A table's castors screw into hollow steel arms whose walls are only 1.5 mm thick. Please design the piece that is welded into the arm and takes the castor's stem.

Take the castor's seat as zero, with heights upward:

- The stem is M10 x 1.5 and 15 mm long. Its hexagonal collar, 17 mm across flats, tightens against the seat with an open-end spanner.
- The arm is a box 30 mm wide, from 6 mm to 56 mm. Its holes will be drilled to suit your part.
- The weld under the arm is a 2 mm fillet. The arm's upper face is in view and must end up smooth.

The floor is 70 mm below the seat. When a person perches on the parked table, on a flat floor, the castor presses up with 740 N. When it rolls, a threshold pushes sideways with 360 N at floor level. The frame is coated after welding. Quantity: 1,500 a year.

The sideways push is the hard case: 360 N x 76 mm gives 27 N m at the arm's lower wall, too much to leave to one thin sheet. So the socket is a bush that passes through both walls, and they share the moment over 48.5 mm.

It is turned from 16 mm mild steel bar, which welds well. At 16 mm it is narrower than the 17 mm collar, so the spanner's jaws pass it, and 3 mm of wall remain round the thread. The sideways push alone puts about 80 MPa there.

The shoulder at 54.5 mm bears under the upper wall and takes the castor's upward load. Above it a 7.8 mm spigot fills the hole in that wall, where a plug weld can be dressed flush. The thread is 19 mm deep for the 15 mm stem, in a hole drilled to 26 mm so that the tap has room. It is tapped after welding, which could distort it, and masked for coating.

The part in CadQuery (millimetres):

```python
"""Castor socket. Weld bush through both walls of the arm: its shoulder bears under the upper one. Tapped M10; the castor's seat lies on z = 0."""

import cadquery as cq

ARM_H = 50
ARM_WALL = 1.5
SOCKET_D = 16
SOCKET_OUT = 6  # it stands below the arm, so that the castor's seat is clear of the 2 mm bead
SPIGOT_HOLE, SPIGOT_PLAY = 8, 0.2  # its spigot is plug welded into the upper wall and dressed flush
THREAD_L, TAP_HOLE_L = 19, 26  # blind thread for the stem
SOCKET_CHAMFER = 0.5
SOCKET_L = SOCKET_OUT + ARM_H
STEM_D = 10
STEM_PITCH = 1.5

socket = (
    cq.Workplane("XY")
    .circle(SOCKET_D / 2)
    .extrude(SOCKET_L - ARM_WALL)
    .faces("<Z")
    .edges()
    .chamfer(SOCKET_CHAMFER)
    .faces(">Z")
    .workplane()
    .circle((SPIGOT_HOLE - SPIGOT_PLAY) / 2)
    .extrude(ARM_WALL)
    .faces("<Z")
    .workplane()
    .cboreHole(STEM_D - STEM_PITCH, STEM_D, THREAD_L, depth=TAP_HOLE_L)
)

result = socket
```
